- Job: the cross frame ahead of a drone's battery bay. Positions are from the centre line and the chord plane.
- Skin outside: 163 mm wide at the chord plane and 104 deep below it, full-bellied, 0.45 thick. It opens into the wing roots, whose undersides lie at about -22 here.
- A wing spar crosses just above, its underside at -7.25. Its main load goes elsewhere.
- Side ribs, 2 mm thick, inner faces at ±100, come down from above, each with a notch 3.15 wide that is open below. They must be located here in height and fore and aft; a notched strip behind the leading edge sets the ±100.
- Side walls, 3 mm thick, inner faces at ±49, pass through from -88 to -13.
- Battery floor: 3 mm, top at -88, with 12 mm tabs at ±38. A 3 mm keel runs on the centre line below it.
- The 2.6 kg battery pushes forward through a 76 x 48 pad centred at -54, with about 320 N as the parachute opens.
- A fuse holder, 44 x 14, sits on the rear face at -3. Cables pass outside the walls. 200 a year.

Most of what meets this frame is flat sheet, so one plate of 3 mm laser-cut plywood can locate it by slots. The 320 N spreads over the wood under the pad to 0.13 MPa, and the side walls and floor back the plate. Bending asks more. Between the walls, 98 mm apart, the moment is 160 x 49 - 160 x 19 = 4800 N mm on the centre line, and 3960 through the middle of a lightening hole. There 53 mm of wood is left between the floor and the level cut, which gives about 50 MPa without the floor's help. Birch plywood bears about 60 along its face grain and only some 10 across it, so the plate must be birch, cut with its face grain running from ear to ear.

The top is cut level at -7.35, which leaves 0.1 under the spar. From there two ears, 11.6 mm high, reach out to ±104, into the open wing roots, so that the ribs drop over them and sit at the right height while the glue sets.

The side walls pass through closed slots, the floor's tabs through mortises, and the keel through a slot open below. A tongue 50 mm wide rises 12 mm above the level cut and backs the fuse holder. Outside each wall an upright slot of 34 x 10 passes the cables. Two 28 mm holes lighten the middle.

The part in build123d (millimetres):

```python
"""Front bulkhead."""

import math
from build123d import *

BOND = 0.1
SEAM_X = 465
SKIN = 0.45
UPPER, LOWER = 1, -1
RIGHT, LEFT = 1, -1
NOSE_Y = 824
FUSELAGE = [(0, 45, 45, 45, 2, 2), (60, 46.5, 46, 48, 2, 2), (135, 54, 49, 64, 2.05, 2.1), (214, 68, 53, 88, 2.1, 2.2),
            (287, 82, 56, 103, 2.15, 2.7), (380, 90, 59, 106, 2.2, 2.9), (470, 92, 60, 106, 2.2, 3), (560, 88, 59, 106, 2.3, 3),
            (650, 81, 57, 104, 2.4, 3), (740, 71, 53, 91, 2.4, 2.5), (NOSE_Y, 61, 47, 72, 2, 2)]
SPAR_Z = 4
CENTRE_SPAR_D = 22.5
UNDER_SPAR = SPAR_Z - CENTRE_SPAR_D / 2 - BOND
RIBS = {"Side rib": (100, 2), "Inner rib": (245, 1.5), "Catch rib": (390, 2), "Seam rib": (SEAM_X - 3, 3),
        "Root rib": (SEAM_X, 3), "Socket rib": (546, 2), "Joiner rib": (700, 1.5), "Break rib": (862, 1.5),
        "Inner servo rib": (1020, 1.5), "Outer servo rib": (1150, 1.5), "Spar end rib": (1245, 1.5)}
RIB_DOUBLER_T = 4
PLY = 3
MID_Y = 410
FRONT_Y = 641
WALL_X = 49
WALL_TOP = -13
FLOOR_Z = -88
TAB_W = 12
FLOOR_TABS = (-38, 38)
EAR_Z = {MID_Y: (-13, -2), FRONT_Y: (-19, UNDER_SPAR)}  # ears that reach into the side ribs
EAR_SHOULDER = 8
FUSE_Z, FUSE = -3, (44, 14, 14)  # height of the fuse holder's middle, and its width, depth and height
BATTERY_VENTS = [(-20, -54), (20, -54)]
FRONT_SLOT = (61, -38)


def polar(radius, angle):
    return radius * math.cos(math.radians(angle)), radius * math.sin(math.radians(angle))


def frame(origin, x=(1, 0, 0), z=(0, 0, 1)):
    z = Vector(z).normalized()
    return Plane(origin, x_dir=Vector(x) - z * Vector(x).dot(z), z_dir=z).location


def across(y, z=0):
    """Upright across the fuselage: own x to the right, own y up, own z aft."""
    return frame((0, y, z), z=(0, -1, 0))


def seen_from(place, shape):
    return shape.moved(place.inverse())


def row_at(y):
    """The fuselage's row at y, on curves that pass through the given rows and never overshoot them."""
    rates = [[(v - u) / (b[0] - a[0]) for u, v in zip(a, b)] for a, b in zip(FUSELAGE, FUSELAGE[1:])]
    slopes = [rates[0], *([2 * p * q / (p + q) if p * q > 0 else 0 for p, q in zip(a, b)] for a, b in zip(rates, rates[1:])), rates[-1]]
    k = max([0] + [i for i, row in enumerate(FUSELAGE[:-1]) if row[0] <= y])
    h = FUSELAGE[k + 1][0] - FUSELAGE[k][0]
    t = (y - FUSELAGE[k][0]) / h
    return [(1 + 2 * t) * (1 - t) ** 2 * a + t * (1 - t) ** 2 * h * p + t * t * (3 - 2 * t) * b + t * t * (t - 1) * h * q
            for a, b, p, q in zip(FUSELAGE[k], FUSELAGE[k + 1], slopes[k], slopes[k + 1])]


def hoop(row, side, wall=0.0):
    """Half the fuselage's section, from right to left."""
    y, half, high, deep, n_up, n_down = row
    size, n = (high, n_up) if side == UPPER else (deep, n_down)
    rays = [polar(1, 15 * k) for k in range(13)]
    reach = [(abs(c) ** n + abs(s) ** n) ** (-1 / n) for c, s in rays]
    points = [Vector((half - wall) * r * c, y, side * (size - wall) * r * s) for (c, s), r in zip(rays, reach)]
    way = Vector(0, 0, side * size * math.pi / 12)
    return Edge.make_spline(points, [way, -way], parameters=list(range(13)), scale=False)


def plate(sketch, thickness):
    """A flat piece, half of it to each side of z = 0."""
    with BuildPart() as part:
        extrude(sketch, amount=thickness / 2, dir=(0, 0, 1), both=True)
    return part.part


def hull_face(y0, y1, wall=SKIN + BOND / 2):
    """The section that fits inside the skins from y0 to y1: own x to the right, own y up."""
    row = [0, *(min(a, b) for a, b in zip(row_at(y0)[1:], row_at(y1)[1:]))]
    a, b = (seen_from(across(0), hoop(row, side, wall)) for side in (UPPER, LOWER))
    return Face(Wire([a, b.reversed()]))


def mortises(xs, top):
    with BuildSketch() as slots:
        with Locations(*[(x, top - PLY / 2) for x in xs]):
            Rectangle(TAB_W + 0.2, PLY + 0.2)
    return slots.sketch


def upright_slots(x, thickness, *spans):
    """Slots for a pair of plates whose inner faces stand at x."""
    with BuildSketch() as slots:
        for z0, z1 in spans:
            with Locations(*[(side * (x + thickness / 2), (z0 + z1) / 2) for side in (RIGHT, LEFT)]):
                Rectangle(thickness + 0.2, z1 - z0 + 0.2)
    return slots.sketch


def ears(y):
    with BuildSketch() as both:
        with Locations((0, EAR_Z[y][0])):
            Rectangle(2 * (sum(RIBS["Side rib"]) + 2), EAR_Z[y][1] - EAR_Z[y][0], align=(Align.CENTER, Align.MIN))
            if y == MID_Y:
                Rectangle(2 * (RIBS["Side rib"][0] - RIB_DOUBLER_T - BOND), EAR_SHOULDER - EAR_Z[y][0], align=(Align.CENTER, Align.MIN))
    return both.sketch


def main_former(y):
    """A bulkhead at one end of the battery, with ears for the side ribs, slots for the side walls and mortises for the floor."""
    with BuildSketch() as former:
        add(hull_face(y, y + PLY))
        add(ears(y))
        add(mortises(FLOOR_TABS, FLOOR_Z), mode=Mode.SUBTRACT)
        add(upright_slots(WALL_X, PLY, (FLOOR_Z, WALL_TOP)), mode=Mode.SUBTRACT)
    return former.sketch


with BuildSketch() as former:
    add(main_former(FRONT_Y))
    with Locations((0, EAR_Z[FRONT_Y][1])):
        Rectangle(300, 100, align=(Align.CENTER, Align.MIN), mode=Mode.SUBTRACT)
    with Locations((0, FUSE_Z)):
        RectangleRounded(FUSE[0] + 6, FUSE[2] + 2, 2)
    with Locations(*BATTERY_VENTS):
        Circle(14, mode=Mode.SUBTRACT)
    with Locations(FRONT_SLOT, (-FRONT_SLOT[0], FRONT_SLOT[1])):
        SlotOverall(34, 10, rotation=90, mode=Mode.SUBTRACT)
    with Locations((0, FLOOR_Z - PLY + BOND)):  # for the keel
        Rectangle(PLY + 0.2, 30, align=(Align.CENTER, Align.MAX), mode=Mode.SUBTRACT)

result = plate(former.sketch, PLY)
```
